In our three-axis camera gimbal, this arm links the roll motor behind the camera to the tilt motor beside it. Any flexing shows in the picture.

Datum: the point where the axes cross; x sideways, y backward, z up. The roll motor's output face is the plane y = 37, centred on the y axis, with the motor behind it. The tilt motor's outer face is the plane x = -40, centred on the x axis, with the motor on the camera's side. Both motors are 23 mm across and take four M2 screws on a 13 mm circle, at 45 degrees, with 4 mm of thread. The screws are 6 mm long. A 1.6 mm cable comes out of the roll motor's hollow shaft and must reach the tilt motor's without hanging loose.

The camera sweeps a radius of 28.5 mm about the x axis. The arm carries about 0.13 kg. We make 100 a year.

Between the camera's sweep and the roll motor there are 8.5 mm. An arm 6 mm thick fits, with 2.5 mm to spare. It is milled from solid 6061-T6: a bent strip would need its two motor faces trued afterwards, and a joint at the corner could work loose.

The arm is an L, 11 mm wide, whose corner is cut short by a diagonal, 14 mm off each side, with 12 mm bends. That shortens the path between the motors and stiffens it. Each end widens into a 23 mm pad, the motor's own size, blended in with 4.2 mm radii.

The screw heads sink into 4.4 mm counterbores and leave 3 mm under them, so 6 mm screws enter 3 mm into the motors. The cable lies in an open channel along the outside of the L, 3 mm wide and 4.2 mm deep, and turns into the shafts through 6 mm eyes. The channel's rounded run-outs lie beyond the eyes, where no cable passes. The cable bends where the channel's floor meets the tilt motor's eye, and tilting would chafe it on a sharp edge there. So that edge, and its twin at the roll motor's eye, are rounded to a 1 mm radius, straight across the channel; the floor is 1.8 mm thick, which leaves room for it. Between the pads, the side toward the camera stays closed.

The model, in FreeCAD:

```python
"""Roll arm."""

import math

import FreeCAD as App
import Part
from FreeCAD import Vector

CLEAR_M2 = 2.4


def circle_of(d, count, start=0):
    turns = [math.radians(start + 360 * k / count) for k in range(count)]
    return [(d / 2 * math.cos(t), d / 2 * math.sin(t)) for t in turns]


GIMBAL_MOTOR_D = 23
GIMBAL_MOTOR_H = 16
GIMBAL_PCD = 13
GIMBAL_HOLES = circle_of(GIMBAL_PCD, 4, 45)
LINK_W, LINK_T, LINK_BEND, LINK_BLEND, LINK_SEAT, LINK_COUNTERBORE = 11, 6, 12, 4.2, 3, 4.4
LINK_WAY, LINK_WAY_DEPTH, LINK_RUN_OUT, LINK_EYE = 3, 4.2, 10, 6  # an open channel for the loom
LINK_LIP = 1  # rounds the edge of the channel's floor, where the loom bends into an eye
ROLL_FACE = 37  # pan axis to the roll motor's output face
TILT_FACE = -24  # roll axis to the tilt motor's output face


def polar(center, radius, degrees):
    t = math.radians(degrees)
    return center + Vector(radius * math.cos(t), radius * math.sin(t), 0)


def link_pad(length):
    """A round pad, blended into that length of the arm, which runs along x."""
    r, w = GIMBAL_MOTOR_D / 2, LINK_W / 2
    cy = w + LINK_BLEND
    cx = math.sqrt((r + LINK_BLEND) ** 2 - cy ** 2)
    angle = math.degrees(math.atan2(cy, cx))
    on_circle = polar(Vector(), r, angle)
    middle = polar(Vector(cx, cy, 0), LINK_BLEND, (angle + 180 + 270) / 2)
    on_arm = Vector(cx, w, 0)
    end = Vector(length, w, 0)

    def across(p):
        return Vector(p.x, -p.y, 0)

    edges = [
        Part.Arc(on_circle, Vector(-r, 0, 0), across(on_circle)).toShape(),
        Part.Arc(across(on_circle), across(middle), across(on_arm)).toShape(),
        Part.LineSegment(across(on_arm), across(end)).toShape(),
        Part.LineSegment(across(end), end).toShape(),
        Part.LineSegment(end, on_arm).toShape(),
        Part.Arc(on_arm, middle, on_circle).toShape(),
    ]
    return Part.Face(Part.Wire(edges)).extrude(Vector(0, 0, LINK_T))


def roll_faces():
    roll = App.Rotation(Vector(-1, 0, 0), Vector(0, 0, -1), Vector(0, -1, 0), "ZXY")
    tilt = App.Rotation(Vector(0, 1, 0), Vector(0, 0, -1), Vector(-1, 0, 0), "ZXY")
    return [
        App.Placement(Vector(0, ROLL_FACE, 0), roll),
        App.Placement(Vector(TILT_FACE - GIMBAL_MOTOR_H, 0, 0), tilt),
    ]


def roll_spine():
    back, left = ROLL_FACE - LINK_T / 2, TILT_FACE - GIMBAL_MOTOR_H - LINK_T / 2
    return [Vector(0, back, 0), Vector(left + 14, back, 0), Vector(left, back - 14, 0), Vector(left, 0, 0)]


corners = roll_spine()
faces = roll_faces()


def beside_spine(offset):
    """The spine with rounded bends, moved outward by the offset."""
    tangent = LINK_BEND * math.tan(math.radians(45 / 2))
    first = corners[1] + Vector(tangent, -LINK_BEND, 0)
    second = corners[2] + Vector(LINK_BEND, -tangent, 0)
    r = LINK_BEND + offset
    a = [polar(first, r, t) for t in (90, 112.5, 135)]
    b = [polar(second, r, t) for t in (135, 157.5, 180)]
    begin = corners[0] + Vector(0, offset, 0)
    end = corners[3] - Vector(offset, 0, 0)
    edges = [
        Part.LineSegment(begin, a[0]).toShape(),
        Part.Arc(*a).toShape(),
        Part.LineSegment(a[2], b[0]).toShape(),
        Part.Arc(*b).toShape(),
        Part.LineSegment(b[2], end).toShape(),
    ]
    return edges, begin, end


def along_spine(inner, outer, width):
    """A bar that follows the spine between two offsets, centred on z = 0."""
    inside, inside_begin, inside_end = beside_spine(inner)
    outside, outside_begin, outside_end = beside_spine(outer)
    edges = inside + [Part.LineSegment(inside_end, outside_end).toShape()]
    edges += outside[::-1] + [Part.LineSegment(outside_begin, inside_begin).toShape()]
    profile = Part.Face(Part.Wire(edges))
    profile.translate(Vector(0, 0, -width / 2))
    return profile.extrude(Vector(0, 0, width))


link = along_spine(-LINK_T / 2, LINK_T / 2, LINK_W)
for face in faces:
    link = link.fuse(link_pad(GIMBAL_MOTOR_D / 2 + 2).transformed(face.toMatrix()))
link = link.removeSplitter()

way_floor = LINK_T / 2 - LINK_WAY_DEPTH
link = link.cut(along_spine(way_floor, way_floor + LINK_T, LINK_WAY))

for face, height in zip(faces, (LINK_WAY_DEPTH - LINK_RUN_OUT, LINK_T - LINK_WAY_DEPTH + LINK_RUN_OUT)):
    cutters = [
        Part.makeCylinder(LINK_RUN_OUT, LINK_WAY, Vector(0, -LINK_WAY / 2, height), Vector(0, 1, 0)),
        Part.makeCylinder(LINK_EYE / 2, LINK_T),
    ]
    for x, y in GIMBAL_HOLES:
        cutters.append(Part.makeCylinder(CLEAR_M2 / 2, LINK_T, Vector(x, y, 0)))
        cutters.append(Part.makeCylinder(LINK_COUNTERBORE / 2, LINK_T - LINK_SEAT, Vector(x, y, LINK_SEAT)))
    for cutter in cutters:
        link = link.cut(cutter.transformed(face.toMatrix()))

lip_x = LINK_EYE / 2 + 0.1  # just past the eye, so that the lip runs straight across the channel
for face, floor, outward in zip(faces, (LINK_WAY_DEPTH, LINK_T - LINK_WAY_DEPTH), (-1, 1)):
    bend = LINK_LIP * math.sqrt(0.5)
    points = [
        Vector(x, -LINK_WAY / 2, floor + outward * y)
        for x, y in (
            (lip_x, -LINK_LIP),
            (lip_x + LINK_LIP - bend, -LINK_LIP + bend),
            (lip_x + LINK_LIP, 0),
            (LINK_EYE, 0),
            (LINK_EYE, LINK_WAY_DEPTH),
            (0, LINK_WAY_DEPTH),
            (0, -LINK_T / 2),
            (lip_x, -LINK_T / 2),
        )
    ]
    edges = [Part.Arc(*points[:3]).toShape()]
    edges += Part.makePolygon(points[2:] + points[:1]).Edges
    lip = Part.Face(Part.Wire(edges)).extrude(Vector(0, LINK_WAY, 0))
    link = link.cut(lip.transformed(face.toMatrix()))

result = link.removeSplitter()
Part.show(result)
```
